Far from its motor, a small winch spool needs a second bearing point on the robot's body plate. Origin in the middle of that bearing, y along the spool's axis, z up.

- Spool: 4 mm aluminium journal, which enters from one side and stops 1.55 mm past the middle. It turns slowly, at most 26 rpm and 550°.
- The spool's flange lies 6.25 mm from the middle. A knot on it needs 2.5 mm.
- On the other side, 4.5 mm from the middle are free at the foot.
- Plate top at z -15 mm. Two M3 screws come up through it at x ±4.2 mm and stand 4 mm out.
- Load: 70 N sideways, along x.
- It should also offer two places for cable ties, above the spool's journal.
- 40 a year, in dusty air.

The side load bends the post at its foot with 70 N x 15 mm = 1.05 N m. A foot 16 mm wide and 7.5 mm thick, less the two screw holes, sees about 4 MPa. PETG bears that if its layers run up the post, so it is printed lying flat.

The thickness comes from the knot: half of 7.5 mm leaves exactly 2.5 mm to the spool's flange.

The journal runs directly in a 4.2 mm hole. Its pressure is 70 / (4 x 5.3) = 3.3 MPa, and at such slow, short turns a separate bush is not needed. Wear from dust remains to be watched.

Threaded inserts in the foot take the screws from below. Above the round head, a strip 7.2 mm wide rises to 20 mm over the axis, with two 4 mm eyes for the ties. Every hole for journal and ties stands upright in the print.

The part in CadQuery (millimetres):

```python
"""Spool post. Origin: the middle of the journal's bore. Carries the spool's far end, with two eyes for cable ties."""

import cadquery as cq

PLATE_Z, PLATE_T = 42, 8
DECK = PLATE_Z + PLATE_T
WINCH_Z = 65
JOURNAL_D = 4
BRACKET_W = 16
POST_X, POST_TOP, EYE_D, EYE_X, EYE_Z = (-5.8, 1.4), 85, 4, -2.7, (76, 82)
POST_T, POST_PITCH = 7.5, 8.4


def holes(points, d, depth):
    """Tools for holes up from each point of the post's foot."""
    return cq.Workplane("XY", origin=(0, 0, base)).pushPoints(points).circle(d / 2).extrude(depth)


base = DECK - WINCH_Z
r = BRACKET_W / 2
post = (
    cq.Workplane("XZ")
    .moveTo(-r, base)
    .lineTo(r, base)
    .lineTo(r, 0)
    .threePointArc((0, r), (-r, 0))
    .close()
    .extrude(POST_T / 2, both=True)
)
post = post.union(
    cq.Workplane("XZ")
    .moveTo(sum(POST_X) / 2, (POST_TOP - WINCH_Z) / 2)
    .rect(POST_X[1] - POST_X[0], POST_TOP - WINCH_Z)
    .extrude(POST_T / 2, both=True)
)
post = post.cut(
    cq.Workplane("XZ")
    .pushPoints([(EYE_X, z - WINCH_Z) for z in EYE_Z])
    .circle(EYE_D / 2)
    .extrude(POST_T, both=True)
)
post = post.cut(cq.Workplane("XZ").circle(JOURNAL_D / 2 + 0.1).extrude(POST_T, both=True))
post = post.cut(holes([(s * POST_PITCH / 2, 0) for s in (-1, 1)], 4, 6))

result = post
```
